Design the bracket that holds a ship's bell out from a wooden wheel on an indoor wall. Datum: the hub's centre on its front face, y up, z away from the wall.

- Hub: a flat 76 mm across, with pilots for 3.5 × 20 wood screws, 7 mm heads, at x = ±12.5, y = 12.5 and x = 0, y = -17.
- Hinge axis: along x, at y = -22, z = 81.
- Bell's tongue: 5.5 mm thick, 14 mm wide, with a 6 mm hole 7.5 mm below its top end. An 18 mm collar begins 8.5 mm from the axis, and the bell's 51 mm wide shoulder at 16 mm.
- Pin: 5.9 mm thick for 10.1 mm under its head, then a shoulder and a 4 mm end, 7.5 mm long. Its cap nut takes the last 3.8 mm.
- The bell swings 49 degrees toward the wall and at least 60 away.

Loads at the hinge: 56 N down; also 10 N sideways, acting 99 mm below it. Make 1,000 a year.

A curved arm between a wide foot and a heavy head suits sand casting at this volume. I use CC754S brass, parted along the arm's middle plane, with 2 degrees of draft on plinth and head and 1.5 mm of stock under the foot.

The arm is 11 mm deep and 7 mm wide. Its worst section is at the top of the stepped plinth, 12 mm above the foot's underside: 56 × 69 / 97.8 = 40 MPa, about half the yield. The sideways load adds 10 × 69 / 66.3 = 10 MPa of bending there and, acting 124.5 mm below the arm's middle, at most 12 MPa of shear from twisting. Even if all three peaked at one point, that would make √(50² + 3 × 12²) = 54 MPa, about two thirds of the yield.

The head is 13.5 mm wide. A 6.1 mm slot leaves two 3.7 mm cheeks and 0.6 mm of play for the tongue. It is open below, in front and behind, so the bell can swing both ways. One cheek is bored 6 mm for the pin's body, the other 4.3 mm, so the pin's shoulder seats against it and the nut clamps only that cheek.

The two upper screws are countersunk. The lower one lies under the fork and has a plain hole for a round-headed screw, turned by a narrow blade through the slot.

CAD program (FreeCAD, mm):

```python
"""Bracket."""

import math

import FreeCAD as App
import Part
from FreeCAD import Vector

FOOT_T = 3.5
FOOT_STOCK = 1.5
DRAFT, FOOT_RIDGE = 2, 0.2  # both ways from the parting
FOOT_W, FOOT_TOP, FOOT_EDGE = 42, 18, 1
FOOT_TIP = -28
TOP_SCREWS = [(-12.5, 12.5), (12.5, 12.5)]
TIP_SCREW = (0, -17)  # round-headed, as no countersink gets past the fork, and driven through it by a 5 mm blade before the bell is hung
FOOT_CLEAR = 4
FOOT_HEAD = 7
ARM_Y, ARM_W, ARM_T = 3.5, 11, 7
PLINTH = [(15, 19, 7.5, 2), (11, 14, 12, 1.2)]  # width, length, height and root fillet of each step
ARM_PATH = [(ARM_Y, 2), (ARM_Y, 21, 60), (26, 79, 15), (-4, 83.5)]
PIVOT_Y, PIVOT_H = -22, 81
HEAD_W, NECK_Y, HEAD_Y = 13.5, 1, -4
HEAD_SIDE = [(NECK_Y, 78.5, 1.5), (NECK_Y, 87, 1.5), (HEAD_Y, 92.5, 4), (-15, 92, 17), (-28, 85, 7), (-28, 75.5, 5.5), (HEAD_Y, 73, 4)]
FORK_W, FORK_ROOT, CHEEK = 6.1, -10, HEAD_W / 2
PIVOT_HOLE = 6
SHANK_HOLE = 4.3

ORIGIN = Vector(0, 0, 0)
X_AXIS = Vector(1, 0, 0)
DIAGONAL = Vector(1, 1, 1)  # a turn of 120 degrees about it takes x to y, y to z and z to x


def bend(before, corner, after, inset=0):
    """The start, middle and end of a rounded corner, or the point of a sharp one."""
    point = Vector(corner[0], corner[1], 0)
    if len(corner) == 2:
        return [point]
    radius = corner[2]
    back = (Vector(before[0], before[1], 0) - point).normalize()
    ahead = (Vector(after[0], after[1], 0) - point).normalize()
    half_angle = back.getAngle(ahead) / 2
    reach = radius / math.tan(half_angle)
    inward = (back + ahead).normalize()
    centre = point + inward * (radius / math.sin(half_angle))
    points = [point + back * reach, centre - inward * radius, point + ahead * reach]
    return [p + (centre - p) * (inset / radius) for p in points]


def join(bends):
    """A wire of arcs round the bends and lines between them."""
    edges = []
    for here, following in zip(bends, bends[1:]):
        if len(here) == 3:
            edges.append(Part.Arc(*here).toShape())
        edges.append(Part.LineSegment(here[-1], following[0]).toShape())
    return Part.Wire(edges)


def outline(corners, inset=0):
    """A closed wire through (x, y) or (x, y, rounding) corners; only rounded ones can be inset."""
    bends = [
        bend(before, corner, after, inset)
        for before, corner, after in zip(corners[-1:] + corners[:-1], corners, corners[1:] + corners[:1])
    ]
    return join(bends + bends[:1])


def rounded_path(corners):
    """An open line through such corners, in the YZ plane."""
    bends = [bend(*three) for three in zip(corners, corners[1:], corners[2:])]
    first, last = [Vector(c[0], c[1], 0) for c in (corners[0], corners[-1])]
    return join([[first]] + bends + [[last]]).rotated(ORIGIN, DIAGONAL, 120)


def drafted_block(y0, y1, z0, z1, depth, draft):
    """A block from x = 0 to depth, narrowing on all four sides."""
    d = depth * math.tan(math.radians(draft))
    block = Part.makeWedge(z0, 0, y0, y0 + d, z0 + d, z1, depth, y1, y1 - d, z1 - d)
    return block.rotated(ORIGIN, DIAGONAL, -120)


def bracket_casting():
    """Parted at x = 0, with stock under the foot."""
    half = FOOT_W / 2
    # the head, foot and plinth are drawn on one side of the parting and mirrored
    side = [(ARM_T / 2 - 1, NECK_Y + 1), (CHEEK + 1, HEAD_Y - 1), (CHEEK + 1, 2 * PIVOT_Y)]
    cheek_face = outline(HEAD_SIDE, CHEEK * math.tan(math.radians(DRAFT)))
    head = Part.makeLoft([outline(HEAD_SIDE), cheek_face.translated(Vector(0, 0, CHEEK))], True, True)
    head = head.rotated(ORIGIN, DIAGONAL, 120)
    head = head.makeFillet(1, [e for e in head.Edges if e.CenterOfMass.x > CHEEK - 0.1])
    plan = Part.Face(outline(side + [(-x, y) for x, y in side[::-1]]))
    head = head.common(plan.extrude(Vector(0, 0, 2 * PIVOT_H)))
    head = head.fuse(head.mirror(ORIGIN, X_AXIS))

    thickness = FOOT_STOCK + FOOT_T + FOOT_RIDGE
    shield = outline([(0, FOOT_TIP, 4), (half - 3, -3, 45), (half - 1, FOOT_TOP, 4), (0, FOOT_TOP + 3, 60), (1 - half, FOOT_TOP, 4), (3 - half, -3, 45)])
    shield = Part.Face(shield.translated(Vector(0, 0, -2 * FOOT_T))).extrude(Vector(0, 0, 4 * FOOT_T))
    bracket = drafted_block(-FOOT_W, FOOT_W, -FOOT_STOCK, thickness - FOOT_STOCK, half, DRAFT / 2).common(shield)
    rim = [e for e in bracket.Edges if e.BoundBox.ZMin > 0 and e.CenterOfMass.x > 0.1]
    bracket = bracket.makeFillet(FOOT_EDGE, rim)

    seat = FOOT_T + FOOT_RIDGE
    for width, length, height, root in PLINTH:
        step = drafted_block(ARM_Y - length / 2, ARM_Y + length / 2, 0.5, height, width / 2, DRAFT)
        step = step.makeFillet(1, [e for e in step.Edges if e.CenterOfMass.x > 1])
        # the seam where the step stands on what is below it
        seam = App.BoundBox(
            -0.5, ARM_Y - length / 2 - 0.5, seat - 0.5,
            width / 2 + 0.5, ARM_Y + length / 2 + 0.5, seat + 0.5,
        )
        bracket = bracket.fuse(step).removeSplitter()
        bracket = bracket.makeFillet(root, [e for e in bracket.Edges if seam.isInside(e.BoundBox)])
        seat = height
    bracket = bracket.fuse(bracket.mirror(ORIGIN, X_AXIS))

    r, z = ARM_T / 2, ARM_PATH[0][1]
    y0, y1 = ARM_Y - (ARM_W - ARM_T) / 2, ARM_Y + (ARM_W - ARM_T) / 2
    slot = Part.Wire([
        Part.LineSegment(Vector(r, y0, z), Vector(r, y1, z)).toShape(),
        Part.Arc(Vector(r, y1, z), Vector(0, y1 + r, z), Vector(-r, y1, z)).toShape(),
        Part.LineSegment(Vector(-r, y1, z), Vector(-r, y0, z)).toShape(),
        Part.Arc(Vector(-r, y0, z), Vector(0, y0 - r, z), Vector(r, y0, z)).toShape(),
    ])
    arm = rounded_path(ARM_PATH).makePipeShell([slot], True, False)
    return bracket.fuse(arm).fuse(head)


stock = Part.makeBox(4 * FOOT_W, 4 * FOOT_W, 2 * FOOT_T, Vector(-2 * FOOT_W, -2 * FOOT_W, -2 * FOOT_T))
fork = Part.makeBox(FORK_W, 30, 30, Vector(-FORK_W / 2, FORK_ROOT - 30, PIVOT_H - 15))
pivot = Vector(0, PIVOT_Y, PIVOT_H)
shank_hole = Part.makeCylinder(SHANK_HOLE / 2, HEAD_W, pivot, X_AXIS)
pivot_hole = Part.makeCylinder(PIVOT_HOLE / 2, HEAD_W, pivot, -X_AXIS)
tip_hole = Part.makeCylinder(FOOT_CLEAR / 2, 4 * FOOT_T, Vector(*TIP_SCREW, -2 * FOOT_T))

result = bracket_casting()
for tool in (stock, fork, shank_hole, pivot_hole, tip_hole):
    result = result.cut(tool)

down = Vector(0, 0, -1)
for x, y in TOP_SCREWS:
    top = Vector(x, y, FOOT_T)
    # room for the screw heads above the countersinks
    result = result.cut(Part.makeCylinder(FOOT_HEAD / 2, FOOT_T + 1, top))
    result = result.cut(Part.makeCylinder(FOOT_CLEAR / 2, FOOT_T + 1, top, down))
    result = result.cut(Part.makeCone(FOOT_HEAD / 2, 0, FOOT_HEAD / 2, top, down))

result = result.removeSplitter()
Part.show(result)
```
